Two 1.3 mm brake leads run along the back of a motor's laminated stator, and this part keeps them off the punched edges and holds their socket in front. Stations are from the motor's flange, radii from its axis. The stator spans 90 to 175, with a groove 6 wide whose floor is at radius 62.8; the housing's bore is at 65. The winding head's lacing, at radius 61.3, reaches forward to 70; ahead of it the head tapers to radius 58 at 66. The socket spans 45 to 57 and takes a 6 x 0.8 blade, 10 deep, from behind, with the blade's inner face at radius 59.8. The leads leave the socket's back at radius 56. A plug is pushed rearward into the socket blind, so it mustn't give way. Everything is later soaked in resin and runs hot. 5,000 a year.

The groove is 2.2 mm deep and the leads need 1.3, so the guard can only be thin sheet. At 0.8 mm it leaves 1.4 mm under the housing. I use 304 stainless: stiff at that thickness, rustproof and practically non-magnetic beside the stator.

It is one strip, blanked and jogged. A tongue 4.8 wide lies in the groove along the whole stack. In front the strip widens to 10, and these shoulders bear on the stack's end, so they take the push when the plug enters. The strip runs over the winding head at groove level, 1.5 mm clear of the lacing. From station 69 it steps down 3 mm at 30° to the socket's level, and ends in the 6 mm blade. The bends have a 1.2 mm inner radius. The blanking burr faces the stack, away from the leads in the groove. Near the step, though, the leads come from inside the strip round its long edges to the outer face, and the edges as drawn are sharp and could cut them. Before it's made, the drawing must call for the blanks to be tumbled ahead of jogging, until no burr is left and all edges are rounded by 0.1 to 0.2 mm.

The part in CadQuery (millimetres):

```python
"""Lead guard. It keeps the brake's leads off the punched edges of their groove and carries their socket; X is the station and Z the radius."""

import math
import cadquery as cq

BRAKE_SOCKET_X = (45, 57)
GUARD_T, GUARD_W, GUARD_BLADE, GUARD_JOG, GUARD_JOG_X, GUARD_JOG_ANGLE, GUARD_BEND_R = 0.8, (4.8, 10), (6, 10), 3, 69, 30, 1.2  # widths in the groove and before it; it steps down ahead of the winding head's lacing
STACK_X = 90
STACK_L = 85
STATOR_D = 130
BACK_GROOVE_DEPTH = 2.2
STACK_END_X, GROOVE_R = STACK_X + STACK_L, STATOR_D / 2 - BACK_GROOVE_DEPTH


def tan(degrees):
    return math.tan(math.radians(degrees))


def outline(points):
    """A polygon; a third number rounds that corner."""
    corners = [p[:2] for p in points]
    sketch = cq.Sketch().polygon([*corners, corners[0]])
    for p in points:
        if len(p) > 2:
            sketch = sketch.reset().vertices(cq.selectors.NearestToPointSelector((*p[:2], 0))).fillet(p[2])
    return sketch.reset()


def guard_line():
    """Corners (station, radius) of the lead guard's inner face, from its rear end."""
    low = GROOVE_R - GUARD_JOG
    return [(STACK_END_X, GROOVE_R), (GUARD_JOG_X, GROOVE_R), (GUARD_JOG_X - GUARD_JOG / tan(GUARD_JOG_ANGLE), low), (BRAKE_SOCKET_X[1] - GUARD_BLADE[1], low)]


def guard_plan(blade_x):
    """Tongue, shoulders that bear on the stack, and blade; the blade starts at blade_x."""
    tongue, wide, blade, tip = GUARD_W[0] / 2, GUARD_W[1] / 2, GUARD_BLADE[0] / 2, blade_x - GUARD_BLADE[1]
    half = [(STACK_END_X, tongue, 0.5), (STACK_X, tongue, 0.4), (STACK_X, wide, 0.5), (blade_x, wide, 0.5), (blade_x, blade), (tip, blade, 1)]
    return outline([*half, *[(x, -y, *r) for x, y, *r in half[::-1]]])


rear, first, second, front = guard_line()
shift = GUARD_T * tan(GUARD_JOG_ANGLE / 2)
side = [rear, (*first, GUARD_BEND_R), (*second, GUARD_BEND_R + GUARD_T), front, (front[0], front[1] + GUARD_T),
        (second[0] - shift, second[1] + GUARD_T, GUARD_BEND_R), (first[0] - shift, first[1] + GUARD_T, GUARD_BEND_R + GUARD_T), (rear[0], rear[1] + GUARD_T)]
plan = cq.Workplane("XY").placeSketch(guard_plan(BRAKE_SOCKET_X[1])).extrude(STATOR_D)

result = cq.Workplane("XZ").placeSketch(outline(side)).extrude(GUARD_W[1], both=True).intersect(plan)
```
